- Holds three cameras inside a pod's round nose, one looking ahead and two sideways.
- Datum: front face of the nose bulkhead's web, on the pod's axis. The bulkhead's rim, 267 mm in inside radius, stands 34 mm ahead of it.
- The bulkhead has six M6 threads: 77 and 117 mm below the axis, at mid-width and 170 mm to each side.
- The nose is a dome centred 59 mm ahead of the datum; stay within 265 mm of that centre.
- Each camera stands 160 mm from the dome's centre, at 0 and 84 degrees to each side. Its two M5 foot screws are 72 mm apart, across its view. Its lens is 50 mm above its feet and must look out about 18 mm above the axis.
- A camera weighs 0.65 kg. Load: 18 g down, 115 N each, factor included.
- Four shelves a year.

Lens height fixes the shelf: 18 - 50 puts its top 32 mm below the axis. From there a 100 mm leg turns down the bulkhead and takes the six M6 screws.

It is 5052-H32, laser cut and bent once at 9 mm inside radius. The sheet is 6 mm thick so that the cameras' M5 screws thread straight into it, with no nuts to hold from below. Strength is not the limit: the three cameras give 115 x 219 + 2 x 115 x 76 = 43 N m at the bulkhead, and the level part's own 1.55 kg, 274 N at 114 mm, adds 31 N m. Together that is 28 MPa over the 440 mm width, and the sheet yields at about 160 MPa.

The shelf reaches 270 mm forward. Past 135 mm it narrows from 440 to 110 mm, to stay inside the dome while keeping metal under the front camera's feet.

The part in build123d (millimetres):

```python
"""Camera shelf. From the datum, x runs forward, y up and z to the pod's right."""

from collections import namedtuple
from functools import cache
from math import cos, radians, sin
from build123d import *

R = 275
CHEEK_BEARING = 84
RECESS_Y = 340
NOSE_WEB = 6
SHELF_Z, SHELF_SHEET, SHELF_REACH, SHELF_WIDTH = -32, 6, 270, 440
Bore = namedtuple("Bore", "at along d depth tap tap_depth sink ream fine", defaults=(0, 0, 0, False, 0))
Fold = namedtuple("Fold", "t start heading steps")  # a sheet's middle line: flats as lengths, bends as (radius, degrees to the left)
PITCH = {3: 0.5, 4: 0.7, 5: 0.8, 6: 1, 8: 1.25, 10: 1.5, 12: 1.75, 16: 2, 20: 2.5}
X, Y, Z = Vector(1, 0, 0), Vector(0, 1, 0), Vector(0, 0, 1)
SIDES = (1, -1)


def polar(r, angle, z=0.0):
    return Vector(r * cos(radians(angle)), r * sin(radians(angle)), z)


def through(at, along, d, thickness, sink=0, ream=False):
    return Bore(Vector(at), along, d, thickness + 0.3 * d + 1.5, sink=sink, ream=ream)


def tapped(at, along, size, depth, fine=0, sink=0):
    """A tapped hole; depth is that of the thread, and the drill goes three pitches further. fine is the pitch, if it is not the coarse one."""
    pitch = fine or PITCH[size]
    core = round(size - pitch, 1)
    return Bore(Vector(at), along, core, round(depth + 3 * pitch + 0.3 * core, 1), size, depth, sink, fine=fine)


def tapped_through(at, along, size, thickness, **words):
    return tapped(at, along, size, thickness + 2 * PITCH[size], **words)


def seat(bore, lift=0.0):
    """The place of a fastener at the mouth of a hole."""
    return Plane(bore.at - bore.along * lift, z_dir=-bore.along).location


def moved(place, bore):
    at = (place * Pos(bore.at)).position
    return bore._replace(at=at, along=(place * Pos(bore.at + bore.along)).position - at)


@cache
def cutter(d, depth, tap, tap_depth, sink):
    mouth = (tap or d) / 2
    side = [(sink / 2 - 0.05, 0.5), (sink / 2 - 0.05, -0.05), (mouth, mouth - sink / 2)] if sink else [(mouth, 0.5)]
    side += [(mouth, -tap_depth), (d / 2, -tap_depth)] if tap else []
    outline = [(0, 0.5), *side, (d / 2, 0.3 * d - depth), (0, -depth)]
    return Solid.revolve(Face(Wire.make_polygon([polar(r, 37, z) for r, z in outline])), 360, Axis.Z)


def drill(bores):
    """Cuts the holes in the part being built."""
    if bores:
        add([cutter(*bore[2:7]).moved(seat(bore)) for bore in bores], mode=Mode.SUBTRACT)


def walk(fold, side=0.0):
    """Start, middle and end of each flat and bend, side to the left of the sheet's middle."""
    at, heading, runs = Vector(fold.start), fold.heading, []
    for step in fold.steps:
        radius, turn = step if isinstance(step, tuple) else (0, 0)
        inward = heading + (90 if turn > 0 else -90)
        spots = [at + (polar(radius, inward) - polar(radius, inward + turn * f) if turn else polar(step * f, heading)) for f in (0, 0.5, 1)]
        runs.append([spot + polar(side, heading + turn * f + 90) for spot, f in zip(spots, (0, 0.5, 1))])
        at, heading = spots[-1], heading + turn
    return runs


def folded(fold):
    """The section of a bent or rolled sheet."""
    left, right = walk(fold, fold.t / 2), walk(fold, -fold.t / 2)
    with BuildSketch(mode=Mode.PRIVATE) as section:
        with BuildLine():
            for step, (start, middle, end) in zip(2 * list(fold.steps), left + right):
                if isinstance(step, tuple):
                    ThreePointArc(start, middle, end)
                else:
                    Line(start, end)
            Line(left[0][0], right[0][0])
            Line(left[-1][2], right[-1][2])
        make_face()
    return section.sketch


def symmetric(half):
    """An outline from its half on the +x side, listed upward."""
    return [*half, *((-x, y) for x, y in reversed(half) if x)]


SHELF_SCREWS = [(x, SHELF_Z - drop) for x in (-170, 0, 170) for drop in (45, 85)]
SHELF_BEND = 12
SHELF_FOLD = Fold(SHELF_SHEET, (SHELF_SHEET / 2, SHELF_Z - 100), 90, (100 - SHELF_BEND - SHELF_SHEET / 2, (SHELF_BEND, -90), SHELF_REACH - SHELF_BEND - SHELF_SHEET / 2))
SHELF_PLACE = Plane((0, RECESS_Y - NOSE_WEB - R, 0), -Y, -X).location
CAMERA_REACH, CAMERA_FEET = 160, [(side * 36, 0) for side in SIDES]
CAMERA_PLACES = [Rot(Z=bearing) * Pos(0, -CAMERA_REACH, SHELF_Z) for bearing in (0, CHEEK_BEARING, -CHEEK_BEARING)]
SHELF_BORES = [moved(SHELF_PLACE.inverse() * place, tapped_through((x, y, 0), -Z, 5, SHELF_SHEET)) for place in CAMERA_PLACES for x, y in CAMERA_FEET]

with BuildPart() as part:
    extrude(folded(SHELF_FOLD), SHELF_WIDTH / 2, both=True)
    with BuildSketch(Plane.ZX):
        Polygon(*symmetric([(SHELF_WIDTH / 2, -1), (SHELF_WIDTH / 2, 135), (55, SHELF_REACH)]), align=None)
    extrude(amount=R, both=True, mode=Mode.INTERSECT)
    drill(SHELF_BORES + [through((SHELF_SHEET, y, x), -X, 6.6, SHELF_SHEET) for x, y in SHELF_SCREWS])

result = part.part
```
